The drive head of a small pallet conveyor ends in a flat face with an opening, 28 mm wide and 49 mm high, through which belt and pulley can be touched. The head rides up and down on a lift, at the height of knees and elbows. We need a cover for it.

- Heights are from the conveyor beam's underside: the opening reaches from 10 to 59 mm.
- The face is 39 mm wide; behind it the head's sides widen at 20° each.
- The face has two M4 threads, 10 mm deep, on its middle line at heights 3 and 65.
- The pallets' running surface is at 85 mm; the cover must stay below 80.
- It may stand out by up to 30 mm, with no sharp corners and no screw heads in reach of a sleeve.
- It comes off with a hex key when the belt is inspected.
- Two per lift make 40 a year, for a dry hall.

Forty a year don't pay for a mould, and a curved, hollow piece is slow to mill. I have it printed in PA12, which is tough enough for knocks, and dyed black.

The cover is 86 mm high and 38 mm wide, so it overlaps the opening well and reaches past both screws. Centred between them, at 34 mm, it ends at a height of 77. Its front is one arc that stands out 24 mm, with the side edges rounded to 1.5 mm, which leaves little to catch on in front.

At the back the edges are square, so the width keeps them on the 39 mm face: a cover of 44 mm would stand 2.5 mm past it on either side and could catch a sleeve. At 38 mm it ends 0.5 mm inside the face, and still overlaps the opening by 5 mm on either side.

Solid, it would waste powder, so a pocket of 30 × 44 mm goes 15 mm in from behind. That leaves 4 mm at the sides and 9 mm at the crown. Above and below the pocket the material stays solid for the screws. Their heads sit in deep counterbores on a 4 mm floor, about 10 mm beneath the curved surface, and a hex key reaches them from the front.

CAD program (CadQuery, mm):

```python
"""Nose cover. x = 0 is the head's face, and the cover stands out toward -x; z = 0 is the cover's middle, 34 mm above the beam's underside."""

import cadquery as cq

SIDES = (1, -1)
CLEARANCE = {3: 3.4, 4: 4.5, 5: 5.5, 6: 6.6, 8: 9, 10: 11}
COUNTERBORE = {3: 6, 4: 8, 5: 10, 6: 11, 8: 15, 10: 18}
nose_l = 24
nose_h = 86
nose_w = 38  # within the head's 39 mm face, so that the square rear edges catch nothing
nose_screw_z = 31

piece = (
    cq.Workplane("XZ")
    .moveTo(-2, nose_h / 2)
    .threePointArc((-nose_l, 0), (-2, -nose_h / 2))
    .lineTo(0, -nose_h / 2)
    .lineTo(0, nose_h / 2)
    .close()
    .extrude(nose_w / 2, both=True)
    .edges("%CIRCLE")
    .fillet(1.5)
)

pocket = (
    cq.Workplane("YZ", origin=(-15, 0, 0))
    .rect(nose_w - 8, 44)
    .extrude(15)
    .edges("|X")
    .fillet(4)
)
piece = piece.cut(pocket)

nose_front = cq.Workplane(cq.Plane(origin=(-nose_l, 0, 0), xDir=(0, 1, 0), normal=(-1, 0, 0)))
result = (
    piece.copyWorkplane(nose_front)
    .pushPoints([(0, s * nose_screw_z) for s in SIDES])
    .cboreHole(CLEARANCE[4], COUNTERBORE[4], nose_l - 4, depth=nose_l)
)
```
